- One of two bars across a cargo drone's landing legs. They carry the battery cage on top and the parcel below.
- Datum: middle of the top face, x along the bar, z up, mm.
- Leg fittings, 16 wide, lie on the top face from x ±122 outward. They have M3 threads at ±127 and ±135, reached from below.
- Cage floor: on the top face to x ±90, with 3.4 holes at ±86.
- Parcel gear: M4 points underneath, at x ±100.
- Ground is 245 below; a parcel 200 high must fit under the bar.
- Loads: 5 kg of cargo and the cage with its 4.5 kg battery on the pair, at 2.5 g. A landing on one skid bends an end with 17 N m.
- Weight matters. Rain and mud; 400 a year.

The landing, not the cargo or the battery, sets this bar. Its ends are solid, 16 x 10 mm. Beside a screw hole, 17.2 N m / 210 mm3 gives about 82 MPa, a third of what 6061 stands.

Between x ±110 the bar is 17 mm deep, which gives the M4 threads 11 mm of length and still leaves 228 mm above ground. That much solid metal isn't needed, so two pockets, 77 mm long and 15 deep, open from the top. They leave 1.5 mm walls, a 2 mm floor and a web in the middle. Even if the full 17 N m ran through this trough, its upper edge would see about 86 MPa, much like the ends.

Each of these two pockets drains through a 4 mm hole in its 2 mm floor, at x ±40. Without it, rain that creeps in under the cage floor would stay, up to 15 g in each, and could freeze. Beside the hole the upper edge would see about 91 MPa, which 6061 still stands easily.

Small pockets from below lighten the bar under the M3 cage threads at ±86. It is milled from flat bar, several in a row of vises.

CAD program (build123d, mm):

```python
"""Cross bar. Carries the cage; four M4 holes in the pair of bars are the payload face. Its ends are solid: they take the legs' sway."""

import math
from build123d import *

CLEAR = {2.5: 2.9, 3: 3.4, 4: 4.3, 5: 5.3}  # clearance holes
PITCH = {2.5: 0.45, 3: 0.5, 4: 0.7, 5: 0.8, 6: 1}
SKID_X = 240
SLEEVE_D = 44
SKID_Z = SLEEVE_D / 2
SPLAY = 20
SIN, COS, TAN = (f(math.radians(SPLAY)) for f in (math.sin, math.cos, math.tan))
COLLAR_Z = 256
COLLAR_SCREWS = (-20, -28)
COLLAR_X = SKID_X - (COLLAR_Z - SKID_Z) * TAN
BAR_W = 16
BAR_HALF = 141
BAR_T = 10
RAIL_HALF = 110
RAIL_T = 17
PAYLOAD_X = 100
BAR_DIMPLE, BAR_MARK_X = (137, 2.5, 1.5), 104                                   # x, size, depth; x of those on top
CAGE_HALF_W = 90
STRUT = 8
STRUT_X = CAGE_HALF_W - STRUT / 2
UP, DOWN = (0, 0, 1), (0, 0, -1)
UNDER = (Align.CENTER, Align.CENTER, Align.MAX)
SIDES = (1, -1)


def aim(point, way):
    """A place whose z points along way: where a screw's head or a hole's mouth lies."""
    return Plane(point, z_dir=way).location


def block(xs, ys, zs, mode=Mode.ADD):
    with Locations(tuple(sum(v) / 2 for v in (xs, ys, zs))):
        Box(*(abs(v[1] - v[0]) for v in (xs, ys, zs)), mode=mode)


def holes(d, depth, points, way=UP):
    with Locations(*[aim(p, way) for p in points]):
        Cylinder(d / 2, depth, align=UNDER, mode=Mode.SUBTRACT)


def tapped(d, depth, points, way=UP):
    """Blind threads, with the core hole running on under them."""
    holes(d, depth, points, way)
    holes(d - PITCH[d], depth + 2 * PITCH[d], points, way)


def pads(length, width, radius, points, plane=Plane.XY):
    with BuildSketch(plane) as sketch:
        with Locations(*points):
            RectangleRounded(length, width, radius)
    return sketch.sketch


BAR_BOLTS = [s * (COLLAR_X + u) for s in SIDES for u in COLLAR_SCREWS]

with BuildPart() as bar:
    extrude(pads(2 * BAR_HALF, BAR_W, 3, [(0, 0)]), -BAR_T)
    block((-RAIL_HALF, RAIL_HALF), (-BAR_W / 2, BAR_W / 2), (-RAIL_T, 0))
    extrude(pads(77, BAR_W - 3, 3.5, [(s * 40, 0) for s in SIDES]), 2 - RAIL_T, mode=Mode.SUBTRACT)
    holes(4, RAIL_T, [(s * 40, 0, 0) for s in SIDES])  # drain these two pockets
    extrude(pads(15, BAR_W - 3, 3.5, [(s * 88, 0) for s in SIDES], Plane.XY.offset(-11)), -RAIL_T, mode=Mode.SUBTRACT)
    holes(BAR_DIMPLE[1], 0.5, [(s * BAR_MARK_X, 0, 0) for s in SIDES])
    holes(*BAR_DIMPLE[1:], [(s * BAR_DIMPLE[0], -BAR_W / 2, -BAR_T / 2) for s in SIDES], (0, -1, 0))
    holes(CLEAR[3], BAR_T, [(x, 0, 0) for x in BAR_BOLTS])
    tapped(3, 8, [(s * STRUT_X, 0, 0) for s in SIDES])
    tapped(4, 11, [(s * PAYLOAD_X, 0, -RAIL_T) for s in SIDES], DOWN)

result = bar.part
```
